Upper part of a slide-in drone battery, 200,000 a year. It stands on an ABS tray, 28 x 68. Datum: tray top z 0, y from the end that goes in first, x 0 the middle, mm.

- Cell, 25 x 50 x 8: from y 11.2, underside z 2.2. It swells slightly with age.
- Front board: top z 2.4, x ±12.8, y 1.1 to 9.5, its front corners rounded to 1.5. Its socket, 9.8 wide and 5 high, opens at y 0.
- Rear board: top z 3.5, x ±12.8, y 61.9 to 66.8, but only from y 62.9 where x is beyond ±9.4. A tongue 14 wide runs on to y 67.8. Its USB socket, 7.5 x 2.45, opens at y 68. A lamp sits at (−7.7, 64.6). Plugging in must not push this board against the cell.
- The tray's latch, 15 wide, flexes upward at the rear.
- The drone's opening is 28.6 wide, has its sill at z −1, level with the tray's underside, and has z 11.9 free, with a groove 2.2 wide and 0.9 deep above. The pack must not go in upside down. Its last 6 mm stand out, for fingers to pull with about 3 N.

A cell 8 mm high lying at z 2.2 ends at z 10.2. With a 1 mm roof whose top is at z 11.8, it keeps 0.6 mm for swelling, and the pack still passes under z 11.9. The walls are 1 mm too. The material is ABS, injection moulded, so that it can be welded to the ABS tray by ultrasound and the cell can't be reached. A flat joint welds poorly, so the rim has a ridge along its middle, 0.25 mm high and 0.5 mm wide at its foot, which melts away in the weld. Its section of 0.07 mm² leaves a film of at most 0.07 mm under the 1 mm wall, so the roof ends no higher than z 11.87, still under z 11.9.

A key on the roof, 1.2 mm wide and 0.9 mm high, runs in the drone's groove; upside down, it meets the edge of the opening. The leading end is chamfered at its sides and sloped on top to find its way in.

Behind the cell, a stop on each side takes the push of a USB plug. Ribs from the roof hold both boards down. Notches in the end walls free the two sockets and the latch, and a 2 mm hole shows the lamp. On the part that stands out, three ribs a side, 0.5 mm proud, give fingers a grip.

The part in build123d (millimetres):

```python
"""Battery lid, drawn where it sits in the drone: the brief's y 0 and z 0 are y -18.3 and z 19.3 here."""

import math
from functools import cache
from build123d import *

ADD = Mode.ADD
CUT = Mode.SUBTRACT
SIDES = (1, -1)
WALL = 1.1
DRAFT = 1.0
SLIGHT = 0.6
BATTERY_HALF, BATTERY_SPAN, BATTERY_Z, CASE = 14, (-18.3, 49.7), (18.3, 31.1), 1.0
BATTERY_KEY = (0.6, 0.9, 16)
BATTERY_NOSE = 1.2
GRIPS, GRIP_RISE = (44.6, 46.3, 48), 0.5  # ribs on the sides of the end that stands out of the tail
CELL, CELL_Y, CELL_Z, CELL_PLAY, CELL_STOP_X = (25, 50, 8), 17.9, 21.5, 0.5, 9.6  # 802550 pouch
LATCH_HALF = 7.5
SMALL_T = 0.8
GUARD_HALF = 12.8
GUARD_Z = 20.9
CHARGER_Z = 22
CHARGE_LAMP = (-7.7, 46.3)
USB_BODY = (7.5, 5, 2.45)  # Micro-USB B receptacle


def tan(degrees):
    return math.tan(math.radians(degrees))


def sided(corners, side):
    return [(side * c[0], *c[1:]) for c in corners]


def both(half):
    """A whole outline from its left half."""
    return [*half, *sided([c for c in half[::-1] if c[0]], -1)]


def box(x0, x1, y0, y1, r=0):
    return [(x0, y0, r), (x1, y0, r), (x1, y1, r), (x0, y1, r)]


def outline(corners, inset=0.0, plane=Plane.XY):
    """A polygon with rounded corners, set in by inset."""
    spots = [Vector(c[0], c[1]) for c in corners]
    way = math.copysign(1, sum(a.cross(b).Z for a, b in zip(spots, spots[1:] + spots[:1])))
    turns = []
    for k, corner in enumerate(corners):
        into, out = (spots[k] - spots[k - 1]).normalized(), (spots[(k + 1) % len(spots)] - spots[k]).normalized()
        bend, mean = math.atan2(into.cross(out).Z, into.dot(out)), (into + out).normalized()
        tip = spots[k] + Vector(-mean.Y, mean.X) * (way * inset / math.cos(bend / 2))
        r = max(corner[2] - inset * math.copysign(1, bend * way), 0.15) if corner[2:] and corner[2] else 0
        turns.append((tip - into * r * math.tan(abs(bend) / 2), into, tip + out * r * math.tan(abs(bend) / 2)))
    edges = []
    for (start, into, end), after in zip(turns, turns[1:] + turns[:1]):
        if (end - start).length > 1e-6:
            edges.append(Edge.make_tangent_arc(start, into, end))
        edges.append(Edge.make_line(end, after[0]))
    return plane * Face(Wire(edges))


def level(z):
    return Plane.XY.offset(z)


def prism(corners, z0, z1, inset=0.0, draft=DRAFT, edge=0.0, mode=ADD):
    """The outline at z0, drafted toward z1, with a chamfer of edge there."""
    if not draft and not edge:
        return extrude(outline(corners, inset, level(z0)), z1 - z0, dir=(0, 0, 1), mode=mode)
    stops = [(z0, 0), *[(z1 + math.copysign(edge, z0 - z1), 0)] * bool(edge), (z1, edge)]
    loft([outline(corners, inset + more + abs(z - z0) * tan(draft), level(z)) for z, more in stops], ruled=True, mode=mode)


def spun(profile, at=Plane.XY, mode=ADD):
    """A profile (r, z), revolved about the z of a plane, or about the upright through a point."""
    at = at if isinstance(at, Plane) else Plane((*at, 0))
    revolve(at * outline(profile, plane=Plane.XZ), Axis(at.origin, at.z_dir), mode=mode)


def post(at, z0, z1, d, draft=SLIGHT, edge=0.0, mode=ADD):
    """A round post or hole, d across at z0, drafted toward z1, with a chamfer of edge there."""
    r = d / 2 - abs(z1 - z0) * tan(draft)
    spun([(0, z0), (d / 2, z0), *[(r, z1 + math.copysign(abs(edge), z0 - z1))] * bool(edge), (r - edge, z1), (0, z1)], at, mode)


def across(profile, x0, x1, inset=0.0, mode=ADD):
    """A profile (y, z), extruded along x."""
    extrude(outline(profile, inset, Plane.YZ.offset(x0)), x1 - x0, dir=(1, 0, 0), mode=mode)


def facet(point, normal, inset=0.0, sides=SIDES):
    """Takes off what lies outside a plane, and outside its mirror image too unless sides is (1,)."""
    for s in sides:
        out = Vector(s * normal[0], *normal[1:]).normalized()
        split(bisect_by=Plane(Vector(s * point[0], *point[1:]) - out * inset, z_dir=out), keep=Keep.BOTTOM)


BATTERY_PLAN = both([(BATTERY_HALF - BATTERY_NOSE, BATTERY_SPAN[0]), (BATTERY_HALF, BATTERY_SPAN[0] + BATTERY_NOSE), (BATTERY_HALF, BATTERY_SPAN[1], 1.2)])
TRAY_TOP, GUARD_TOP, CHARGER_TOP = BATTERY_Z[0] + CASE, GUARD_Z + SMALL_T, CHARGER_Z + SMALL_T
CELL_FRONT, CELL_BACK = (CELL_Y + s * (CELL[1] / 2 + CELL_PLAY) for s in (-1, 1))  # the ends of its room


def battery_notches(mode):
    """For the socket in front, and behind for the latch, the charging board's tongue and its socket."""
    (front, back), (width, _, height) = BATTERY_SPAN, USB_BODY
    for half, y, top in ((5.1, front, GUARD_TOP + 5.1), (LATCH_HALF + 1, back, CHARGER_TOP + 0.1), (width / 2 + 0.25, back, CHARGER_TOP + height + 0.3)):
        prism(box(-half, half, y - 2, y + 2), top, TRAY_TOP - 1, draft=-DRAFT, mode=mode)


@cache
def battery_skin(inset):
    with BuildPart() as skin:
        prism(BATTERY_PLAN, TRAY_TOP, BATTERY_Z[1] - inset, inset, SLIGHT, 0 if inset else 0.5)
        facet((0, BATTERY_SPAN[0] + 2 * BATTERY_NOSE, BATTERY_Z[1]), (0, -1, 2), inset, (1,))
    return skin.part


(key, rise, length), front, top = BATTERY_KEY, BATTERY_SPAN[0], BATTERY_Z[1]
with BuildPart() as lid:
    add(battery_skin(0))
    for s in SIDES:
        for y in GRIPS:
            prism(sided(box(BATTERY_HALF - 0.5, BATTERY_HALF + GRIP_RISE, y - 0.4, y + 0.4), s), TRAY_TOP, top - 1.5, draft=SLIGHT)
    add(battery_skin(CASE), mode=CUT)
    for s in SIDES:  # a stop between cell and charging board takes the plug's push, and two ribs hold the boards down
        prism(sided(box(CELL_STOP_X, BATTERY_HALF - 0.5, CELL_BACK + 0.1, CELL_BACK + WALL), s), CELL_Z + 0.2, top - 0.5, draft=-SLIGHT)
        for y0, y1, z in ((front + 3.2, front + 4.1, GUARD_TOP), (CELL_BACK + 0.5, CELL_BACK + 2.3, CHARGER_TOP)):
            prism(sided(box(GUARD_HALF - 1, BATTERY_HALF - 0.5, y0, y1), s), z, top - 0.5, draft=-SLIGHT)
    across([(front + 2 * BATTERY_NOSE, top), (front + 4 * BATTERY_NOSE, top + rise), (front + length - 3, top + rise), (front + length, top)], -key, key)
    with BuildPart():  # a ridge along the middle of the rim, 0.05 wide at its tip, melts away in the weld
        prism(BATTERY_PLAN, TRAY_TOP, TRAY_TOP - 0.25, CASE / 2 - 0.25, 42)
        prism(BATTERY_PLAN, TRAY_TOP, TRAY_TOP - 0.25, CASE / 2 + 0.25, -42, mode=CUT)
    battery_notches(CUT)
    post(CHARGE_LAMP, top - CASE, top, 2, 0, mode=CUT)  # the charging lamp shows through it

result = lid.part
```
